- Closes the round recess in a 60 mm robot wheel, dresses it, and passes the pull of the one screw that holds the wheel on.
- Datum: wheel centre; z along the axle, outward.
- Recess: 30 mm across at its mouth, z 12.6, with its floor at z 5. The wheel's face is at z 15.5, and nothing may stand beyond it.
- Hub boss in the middle of the floor: a round seat 6.6 mm across with its bottom at z 5.6, and a rim up to z 6.6.
- Screw: 2.2 x 25 mm tapping, head 4.2 across. The motor shaft's end is at z -11.5, with a hole 7 deep; at least 6 mm of the screw should go in.
- The customer fits it with a screwdriver.
- 80,000 a year.

The screw sets the middle of this cap. Its head sits at z 7.1, so a 25 mm screw goes 6.4 mm into the shaft and stops 0.6 short of the hole's end. Under the head, 1.5 mm of ABS in a 6.4 mm spigot rests on the hub's seat, so the clamping force goes straight down and the spokes carry none of it.

Around this the cap is a dish with a 29.6 mm rim, 0.2 mm clear of the recess all round. Five windows go right through, and five blind pockets with a 1.1 mm floor split the webs between them into twin spokes. The openings widen outward, so the injection mould draws straight. Between the hub and each blind pocket a solid web would be up to 3.9 mm thick, beside spokes of 1 to 1.7 mm, and it would sink on the face that shows. So a flute, 2 x 1 mm at its mouth, goes 5.5 mm deep into each web, with 0.7 degrees of draft, down to z 8.1 like the pockets; that leaves about 2.5 mm at most, down by the floor, and under 2 mm at the face.

The rim has a flat, 0.4 mm deep, for the gate. Its stub then stays inside the circle and can't jam in the recess. The hub stands highest, at z 14, still 1.5 mm behind the wheel's face.

The model, in CadQuery:

```python
"""Hub cap."""

from math import sqrt
import cadquery as cq

DRAFT = 0.7  # degrees
TAPPER_CLEAR = 2.6
CAP_R, CAP_Z = 14.8, (5.6, 7, 11.4, 12.6, 13.6)  # spigot, floor, flange from, to, top of the spokes
CAP_SPOKES, CAP_HUB_D, CAP_BORE, CAP_SPIGOT_D = 5, 7.2, 5.4, 6.4
CAP_GATE_FLAT = 0.4  # on the rim, so that the gate's stub clears the wheel's recess
HUB_SCREW_SEAT = 7.1


def turned(*points):
    """An outline of (radius, z), revolved about z."""
    return cq.Workplane("XZ").polyline(points).close().revolve(360, (0, 0, 0), (0, 1, 0))


def sector(z, inner, inner_half, outer, outer_half, corner):
    """A pocket's outline: straight at its inner end, an arc about the axle at its outer end."""
    x = sqrt(outer**2 - outer_half**2)
    outline = (
        cq.Workplane("XY", origin=(0, 0, z))
        .moveTo(x, outer_half)
        .lineTo(inner, inner_half)
        .lineTo(inner, -inner_half)
        .lineTo(x, -outer_half)
        .threePointArc((outer, 0), (x, outer_half))
        .close()
        .val()
    )
    return outline.fillet2D(corner, outline.Vertices())


def around(solid, radius=0, start_angle=0):
    """One copy of the solid for each spoke."""
    return (
        cq.Workplane("XY")
        .polarArray(radius, start_angle, 360, CAP_SPOKES)
        .eachpoint(lambda loc: solid.moved(loc), True)
    )


CAP_PETAL = (3, 2.1, 13.8, 5.1, 1.2)  # inner end and half width, outer radius and half width, corner
CAP_WINDOW = ((4.9, 1.25, 9.7, 2.7, 0.5), (3.7, 1.2, 12.7, 3.8, 0.5))  # at the floor, at the top
CAP_POCKET = ((7.6, 1, 10.2, 1.9, 0.4), (7.3, 1.1, 12.7, 3.1, 0.4))
CAP_STUD = (4.4, 1.5, 11.6)  # radius, diameter, top


def cap_bowl():
    spigot, floor, flange, face, _ = CAP_Z
    return turned((0, spigot), (CAP_SPIGOT_D / 2 - 0.3, spigot), (CAP_SPIGOT_D / 2, spigot + 0.3), (CAP_SPIGOT_D / 2, floor), (CAP_WINDOW[0][2] + 1.3, floor), (CAP_R - 1.5, flange),
                  (CAP_R, flange), (CAP_R - 0.1, face), (0, face))


_, floor, _, face, top = CAP_Z
window = cq.Solid.makeLoft([sector(z, *sizes) for z, sizes in zip((floor, top), CAP_WINDOW)], True)
pocket = cq.Solid.makeLoft([sector(z, *sizes) for z, sizes in zip((floor + 1.1, top), CAP_POCKET)], True)
petal = cq.Solid.extrudeLinear(sector(face, *CAP_PETAL), [], cq.Vector(0, 0, top - face))
spokes = (
    cq.Workplane("XY", origin=(0, 0, face))
    .circle(CAP_POCKET[1][0] + 0.6)
    .extrude(top - face)
    .union(around(petal))
)
gate_flat = (
    cq.Workplane("XY")
    .box(2, 2 * CAP_R, 2 * top, centered=(False, True, False))
    .translate((CAP_R - CAP_GATE_FLAT, 0, 0))
)
hub = cq.Solid.makeCone(CAP_HUB_D / 2 + 0.1, CAP_HUB_D / 2, top + 0.4 - floor, cq.Vector(0, 0, floor))
stud = cq.Solid.makeCone(CAP_STUD[1] / 2 + 0.1, CAP_STUD[1] / 2, CAP_STUD[2] - floor, cq.Vector(0, 0, floor))
# a flute between the hub and each pocket, as deep as the pocket, so that no thick lump sinks
flutes = (
    cq.Workplane("XY", origin=(0, 0, top))
    .polarArray(5.4, 180 / CAP_SPOKES, 360, CAP_SPOKES)
    .rect(2, 1)
    .extrude(floor + 1.1 - top, taper=DRAFT)
)
bore = cq.Solid.makeCone(CAP_BORE / 2 - 0.4, CAP_BORE / 2, top + 0.4 - HUB_SCREW_SEAT, cq.Vector(0, 0, HUB_SCREW_SEAT))

result = (
    cap_bowl()
    .cut(gate_flat)
    .union(spokes)
    .cut(around(window))
    .cut(around(pocket, start_angle=180 / CAP_SPOKES))
    .union(cq.Workplane(obj=hub))
    .union(around(stud, CAP_STUD[0]))
    .cut(flutes)
    .cut(cq.Workplane(obj=bore))
    .cut(cq.Workplane("XY").circle(TAPPER_CLEAR / 2).extrude(top))
)
```
